When a cylinder's stroke has been shortened, its steel plate lands on the head of an adjusting screw. This small part goes between them, so that steel doesn't strike steel.

It sits in a round pocket in the screw's head. From the pocket's floor: 6.5 mm across for the first 0.9, then 6.0 across up to the mouth at 2.2, which has a slight chamfer. With the screw fully home the plate rests 4.2 above the floor, and your part must then clear it by 0.5. The plate offers a flat seat 8 mm wide.

It has to hold 756 N steadily and take repeated blows of 40 mJ at 5 bar; heavier tooling is throttled down to that. It must push in by hand press and not fall out. Oil mist, -10 to 60 °C, 5,000 a year.

Acetal is hard enough for the steady load, slides into the pocket easily and stands up to oil. The shape is a solid peg, moulded.

Its length is 4.2 less the 0.5 clearance, so 3.7, of which 1.5 stands out of the screw. At 6.1 across it presses lightly into the 6.0 bore. A barb at the base, 6.3 across and 0.7 long, snaps into the wider part of the pocket. Its first 0.5 tapers to 5.7, which starts it in the mouth.

The whole end face meets the plate, with 26 MPa at 756 N, which is why it has no chamfer. The tapered base carries the same load on 25.7 mm², or 29 MPa. The 40 mJ blow raises the stress well above this for a moment, so flattening over many blows has to be tested. The mould parts at the barb, and the gate mark there is hidden in the pocket.

CAD program (build123d, mm):

```python
"""Stop tip."""

import math
from build123d import *

LEAD_IN = 30  # slope of the lead-ins
PLATE_GAP = 9
RECESS_DEPTH = 1
RIM_T = 0.7
TIP_GAP = 0.5  # with the screw fully home, the tip stands so far off the plate, and bumpers inside the cylinder end the return
HEX_H = 4
TIP_POCKET_D = 6
TIP_POCKET_DEPTH = 2.2
TIP_BARB_D, TIP_LEAD_IN = 6.3, 0.5
TIP_D, TIP_L = TIP_POCKET_D + 0.1, TIP_POCKET_DEPTH + PLATE_GAP + RECESS_DEPTH - TIP_GAP - 2 * HEX_H
SLOPE = math.tan(math.radians(LEAD_IN))

r, barb = TIP_D / 2, TIP_BARB_D / 2
with BuildPart() as tip:
    with BuildSketch(Plane.XZ):
        Polygon((0, 0), (barb - TIP_LEAD_IN * SLOPE, 0), (barb, TIP_LEAD_IN), (barb, RIM_T), (r, RIM_T), (r, TIP_L), (0, TIP_L), align=None)
    revolve(axis=Axis.Z)

result = tip.part
```
